- Dark front of a robot's face. It hides four screws and must come off without tools to reach them.
- Datum: the camera's centre, and the face frame's inner wall.
- The frame's front edge lies 16 mm before the wall. Its outline is 151 mm high, from 27 above the datum to 124 below, 128 mm wide at the top and narrowing to 86 at the chin.
- Steel screw heads, 5.5 mm across, stand 2.4 mm off the wall at x ±26, 24 and 50 mm below the datum. Each lies in a 6.7 mm socket, 12 mm deep.
- Camera: 90 x 25 mm, front 25 mm before the wall, lenses up to 32 mm off centre, view 90° x 65°.
- The head nods at 90°/s.
- 100 a year, indoors.

The screw heads are steel and already in the right place, so the visor clings to them with four 6 x 4 mm magnets. No clip can break, and it pulls off by hand.

Each magnet is glued to a 6.1 mm peg that reaches back from the visor into a socket. The sockets guide the pegs with 0.3 mm of play all round and so place the visor; the magnets only hold it.

The front is a shallow dome, 15 mm deep with a 2.4 mm wall. It starts on the frame's outline and draws in toward the crown, which leaves 3.6 mm before the camera. The window is 82 x 18 mm. The outer surface lies 6 mm before the camera, so the outermost lens needs 32 + 6 = 38 mm of the 41 mm half width.

Printed PA12 gives dome and pegs in one piece, ready for sanding and dark paint.

CAD program (build123d, mm):

```python
"""Visor. Crowned, with a window for the depth camera.

It is drawn in its place on the robot, which looks along -y; z counts up from the floor.
The camera's centre lies at x = 0, z = 1632, and the front of the frame's inner wall at y = -58."""

import math
from build123d import *

TOP_Z = 1680
SEAM = 0.4  # between two covers
UP = (0, 0, 1)
LEFT = (1, 0, 0)
BACK, FRONT = (0, 1, 0), (0, -1, 0)
FAR = 600  # reaches past any piece


def mirrored(half):
    """A whole outline from its half on +x; a point is (x, y) or (x, y, corner radius)."""
    return [*half, *[(-p[0], *p[1:]) for p in half[::-1] if p[0]]]


def outline(points):
    """A face from corners (x, y) or (x, y, corner radius)."""
    edges, ends = [], []
    for before, here, after in zip(points[-1:] + points[:-1], points, points[1:] + points[:1]):
        p = Vector(*here[:2])
        if len(here) < 3 or not here[2]:
            ends.append((p, p))
            continue
        a, b = (Vector(*before[:2]) - p).normalized(), (Vector(*after[:2]) - p).normalized()
        half = math.acos(a.dot(b)) / 2
        ends.append((p + a * here[2] / math.tan(half), p + b * here[2] / math.tan(half)))
        edges.append(Edge.make_three_point_arc(ends[-1][0], p + (a + b).normalized() * (here[2] / math.sin(half) - here[2]), ends[-1][1]))
    edges += [Edge.make_line(a[1], b[0]) for a, b in zip(ends, ends[1:] + ends[:1]) if (a[1] - b[0]).length > 1e-6]
    face = Face(Wire.combine(edges)[0])
    return face if face.normal_at().Z > 0 else -face


def oblong(x0, x1, y0, y1, radius=0):
    return outline([(x0, y0, radius), (x1, y0, radius), (x1, y1, radius), (x0, y1, radius)])


def prism(face, axis, start, end):
    """A face pulled along an axis. Its x and y are: along "x", y and z; along "y", x and z; along "z", x and y."""
    plane, way = {"x": (Plane.YZ.offset(start), LEFT), "y": (Plane.XZ.offset(-start), BACK), "z": (Plane.XY.offset(start), UP)}[axis]
    return Solid.extrude(plane * face, Vector(way) * (end - start))


def block(x0, x1, y0, y1, z0, z1):
    return prism(oblong(x0, x1, y0, y1), "z", z0, z1)


def rod(diameter, at, along, length):
    return Solid.make_cylinder(diameter / 2, length, Plane(at, z_dir=along))


MAGNET_L = 4
PEG = 6.1


def peg(head, way):
    """Reaches from a trim to its magnet, which stands on a screw's head."""
    return rod(PEG, Vector(head) + Vector(way) * MAGNET_L, way, 60)


def half_space(axis, side, start=SEAM / 2):
    limits = [-FAR, FAR, -FAR, FAR, 0, 2 * TOP_Z]
    limits["xyz".index(axis) * 2 + (side < 0)] = side * start
    return block(*limits)


HEAD_CAMERA_Z, BULKHEAD_Y, VISOR_Y, FACE_Y, FACE_Z = 1632, (-58, -52), -74, -89, (1508, 1659)
HEAD_SCREWS = [(x, z) for x in (-26, 26) for z in (1582, 1608)]
VISOR_HEADS = [(x, BULKHEAD_Y[0] - 0.83 * 2.9, z) for x, z in HEAD_SCREWS]  # the tops of those screws


def shield(inset):
    """The head seen from the front."""
    return outline(mirrored([(43 - inset, FACE_Z[0] + inset, 30 - inset), (57 - inset, 1556, 150 - inset), (64 - inset, FACE_Z[1] - inset, 12 - inset)]))


def dome(wall):
    return Solid.make_loft([Plane.XZ.offset(-y) * shield(inset).outer_wire() for y, inset in ((VISOR_Y + wall / 4, wall), (VISOR_Y - 7, wall + 0.6), (FACE_Y + 3.5 + 0.6 * wall, 3 + 0.8 * wall), (FACE_Y + wall, 9 + 0.3 * wall))])

with BuildPart() as visor:
    add(dome(0))
    add(dome(2.4), mode=Mode.SUBTRACT)
    add([peg(head, FRONT) & half_space("y", 1, FACE_Y + 1) for head in VISOR_HEADS])
    add(prism(oblong(-41, 41, HEAD_CAMERA_Z - 9, HEAD_CAMERA_Z + 9, 8.5), "y", -FAR, VISOR_Y), mode=Mode.SUBTRACT)

result = visor.part
```
